A return spring inside a hollow tapping spindle stands on a nut at the lower end of a fixed rod. The nut is fitted from below, up the spindle's bore, against the spring.

All positions are below the rod's shoulder:

- Rod: 3.98 mm in diameter above the shoulder. Below it, an M3 × 0.5 thread ends at 9 mm; the first 1.2 mm is a relief.
- Spring: 6.4 mm outside, 5.0 mm inside. It presses on the nut at the shoulder's level with up to 14 N. Before fitting, its free end hangs at 7.5 mm.
- Spindle bore: 8.5 mm. It turns and slides around the nut and must not touch it.
- Free length downward: 24 mm.
- Tool: a plain flat screwdriver.
- Locking: thread locker, put on while the threads are free of grease.

1,500 are needed a year, and they run in grease.

At 14 N the thread is barely loaded, and thread locker keeps the nut from working loose, so access sets the shape. The nut is a long round slug, 7.6 mm in diameter. That covers the 6.4 mm spring and leaves 0.45 mm all round in the bore.

The free spring hangs 7.5 mm down a 9 mm thread. The threaded hole begins right at the spring face, so the nut catches 1.5 mm of thread, three turns, before it starts to compress the spring.

At 11 mm long the nut swallows the whole thread. The driver slot is 1 mm wide and 1.5 mm deep, so its floor lies 0.5 mm beyond the rod's tip. A plain blade can then reach right across; a shorter nut would need a forked one.

It is turned from free-cutting 11SMnPb30 bar, drilled, tapped and slotted. The slot end has a 0.3 mm chamfer.

CAD program (build123d, mm):

```python
"""Rod nut, upside down: z = 0 is the spring face, level with the rod's shoulder, and z runs down the rod to the slot."""

from build123d import *

BREAK = 0.3  # broken edges
ROD_THREAD = 3
ROD_NUT_D, ROD_NUT_L, ROD_NUT_SLOT = 7.6, 11, (1, 1.5)
ROD_NUT_OUT = [(ROD_NUT_D, 0), (ROD_NUT_D, ROD_NUT_L, BREAK)]


def section(outside, inside=None):
    """Half section of a turned piece, solid if it has no inside."""
    rows = outside + (inside or [(0, outside[0][1]), (0, outside[-1][1])])[::-1]
    with BuildSketch(Plane.XZ) as half:
        Polygon(*[(d / 2, z) for d, z, *_ in rows], align=None)
        for d, z, size in [row for row in rows if len(row) == 3]:
            chamfer(half.vertices().sort_by_distance((d / 2, z, 0))[0], size)
    return half.sketch


with BuildPart() as nut:
    revolve(section(ROD_NUT_OUT))
    with Locations((0, 0, ROD_NUT_L)):
        Hole(ROD_THREAD / 2)
        Box(ROD_NUT_D, ROD_NUT_SLOT[0], 2 * ROD_NUT_SLOT[1], mode=Mode.SUBTRACT)

result = nut.part
```
